The tilting cradle of a welding positioner is a box beam across the machine. This plate closes one end of it and carries a toothed sector flat on its outer face. Everything is measured from the tilt axis, with x forward. A 130 mm trunnion hub passes through on the axis. The beam's section spans x = −225 to 87 and ±154 in height. Behind it a closed channel runs to x = −290, ±115 high. The sector is held by six M20 bolts on a 280 mm radius, at 105° to 255° in steps of 30°, and by two 16 mm dowels at 210° and 240°. It brings in a torque of 7.7 kN m. Two of the bolts come out inside the channel, where no nut can be held. We need 40 a year.

The outline follows what is welded to it. Behind the axis it is a half disc of 320 mm radius, because the channel's corners lie at √(290² + 115²) = 312 mm. The same radius leaves 40 mm of steel outside the bolts' centres. In front it runs to x = 105, which gives 18 mm for the weld along the beam.

I make it 20 mm thick in S235 and tap all six M20 holes, since two of the bolts can have no nut. The dowels are there for the torque: 7.7 kN m at 280 mm is 27.5 kN, or 68 MPa in two 16 mm pins.

The hub's hole is 130.4 mm, loose enough to line the hub up before welding. Welding also pulls the plate, so the flat plate gets only pilot holes for bolts and dowels. Those are tapped and reamed in the finished cradle.

The part in CadQuery (millimetres):

```python
"""Far end plate."""

import math
import cadquery as cq


def polar(radius, angle, centre=(0, 0)):
    return centre[0] + radius * math.cos(math.radians(angle)), centre[1] + radius * math.sin(math.radians(angle))


SECTOR_BOLTS = [polar(280, 105 + 30 * k) for k in range(6)]
SECTOR_DOWELS, SECTOR_DOWEL = [polar(280, a) for a in (210, 240)], (16, 60)  # places; diameter and length
END_T, END_R, END_FRONT, END_HALF = 20, 320, 105, 315
HUB_D = 130

plate = (
    cq.Workplane("XY")
    .moveTo(0, -END_R)
    .lineTo(END_FRONT, -END_HALF)
    .lineTo(END_FRONT, END_HALF)
    .lineTo(0, END_R)
    .threePointArc((-END_R, 0), (0, -END_R))
    .close()
    .extrude(END_T)
    .faces(">Z")
    .workplane(origin=(0, 0, 0))
    .hole(HUB_D + 2 * 0.2)
    .pushPoints(SECTOR_BOLTS)
    .hole(20)
    .pushPoints(SECTOR_DOWELS)
    .hole(SECTOR_DOWEL[0])
)

result = plate
```
